Two motor inverters and their control gear need a common base that also carries off heat: about 200 W over a loaded run.

Datum is the midpoint between two M8 fixing points, 246 mm apart; a second pair lies 253 mm behind. On top go two inverters, centred 108 mm to each side and 93 mm back, with M6 screws on 100 × 140 mm. Behind them, fuse, contactor and controller need M4 screws 44, 66 and 100 mm apart, and a relay board M3 pillars on 96 × 58 mm. M6 points for tail stays lie 161 mm out, 256 mm back. Underneath hangs a finned heat sink, 96 × 75 mm, centred 56 mm back, with M4 screws 72 mm apart.

Cables must pass from below near the middle. Room: 181 mm to each side, 44 mm forward, 270 mm back. 150 a year, in a covered bay, where a fan draws air from the battery tunnel and blows it under the base from front to back, and out at the rear.

Heat decides the material. Each inverter gives about 100 W over a base 120 mm wide and 155 mm long, and most of it must flow sideways to the sink. In 9.53 mm aluminium, the far edge runs about 30 K hotter than the near one: 100 × 0.12 / (2 × 138 × 0.155 × 0.00953). In steel of that thickness it would be 90 K. I leave the plate bare, so that no paint lies between it and inverters or sink.

The thickness also holds threads. M6 gets 1.6 diameters, so inverters, small units and stays screw straight in from above, without nuts that nobody could reach. The sink's screws and the M8 fixings pass through clear holes.

The plate is cut flat by laser, 344 × 283 mm, and then drilled and tapped. An opening of 86 × 54 mm behind the sink, with 12 mm corners, lets the cables through. Its rims are drawn sharp and would chafe the jackets: they must be rounded by 1 mm on both faces before the plate is fitted.

The model, in OpenSCAD:

```openscad
// Tray. Aluminium: it takes the inverters' heat, about 200 W over a loaded run, to the heat sink and the fan's air.
//
// The brief's datum lies at x = 0, y = 527. y runs to the back, and the top face is at z = 0.

$fn = 96;

T10 = 9.53;
SIDES = [-1, 1];
CLEAR_4 = 4.5;
CLEAR_8 = 9;
CORNERS = [for (sy = SIDES, sx = SIDES) [sx, sy]];
HOLDER_PITCH = 44;
POSTS = [for (s = SIDES) [s * 123, 527]];
TRAY_HALF = 172;
TRAY_FRONT = 512;
TRAY_REAR = 795;
TRAY_SCREWS = [for (s = SIDES) [s * 123, 780]];
TRAY_SLOT = [0, 650];
STAY_SCREWS = [for (s = SIDES) [s * 161, 783]];
SINK_AT = [0, 583];
SINK_PITCH = 72;
INVERTERS = [for (s = SIDES) [s * 108, 620]];
INVERTER_HOLES = [100, 140];
CONTROL_FUSE_AT = [72, 780];
CONTACTOR_AT = [0, 745];
CONTROLLER_AT = [112, 734];
BOARD_AT = [-112, 736];
CONTACTOR_PITCH = 66;
CONTROLLER_PITCH = 100;
BOARD_HOLES = [96, 58];

function grid(at, sizes) =
    [for (c = CORNERS) [at[0] + c[0] * sizes[0] / 2, at[1] + c[1] * sizes[1] / 2]];

function ears(at, pitch) = [for (s = SIDES) [at[0] + s * pitch / 2, at[1]]];

// The screws of fuse holder, contactor and controller.
function tray_units() = concat(
    ears(CONTROL_FUSE_AT, HOLDER_PITCH),
    ears(CONTACTOR_AT, CONTACTOR_PITCH),
    ears(CONTROLLER_AT, CONTROLLER_PITCH)
);

function inverter_screws() = [for (at = INVERTERS) each grid(at, INVERTER_HOLES)];

module rounded_rectangle(size, r) {
    offset(r = r)
        offset(delta = -r)
            square(size, center = true);
}

module holes(diameter, points) {
    for (p = points)
        translate(p)
            circle(d = diameter);
}

translate([0, 0, -T10])
    linear_extrude(height = T10)
        difference() {
            translate([0, (TRAY_FRONT + TRAY_REAR) / 2])
                rounded_rectangle([2 * TRAY_HALF, TRAY_REAR - TRAY_FRONT], 6);
            translate(TRAY_SLOT)
                rounded_rectangle([86, 54], 12);
            holes(CLEAR_8, concat(POSTS, TRAY_SCREWS));
            holes(6, concat(inverter_screws(), STAY_SCREWS));
            holes(CLEAR_4, ears(SINK_AT, SINK_PITCH));
            holes(4, tray_units());
            holes(3, grid(BOARD_AT, BOARD_HOLES));
        }
```
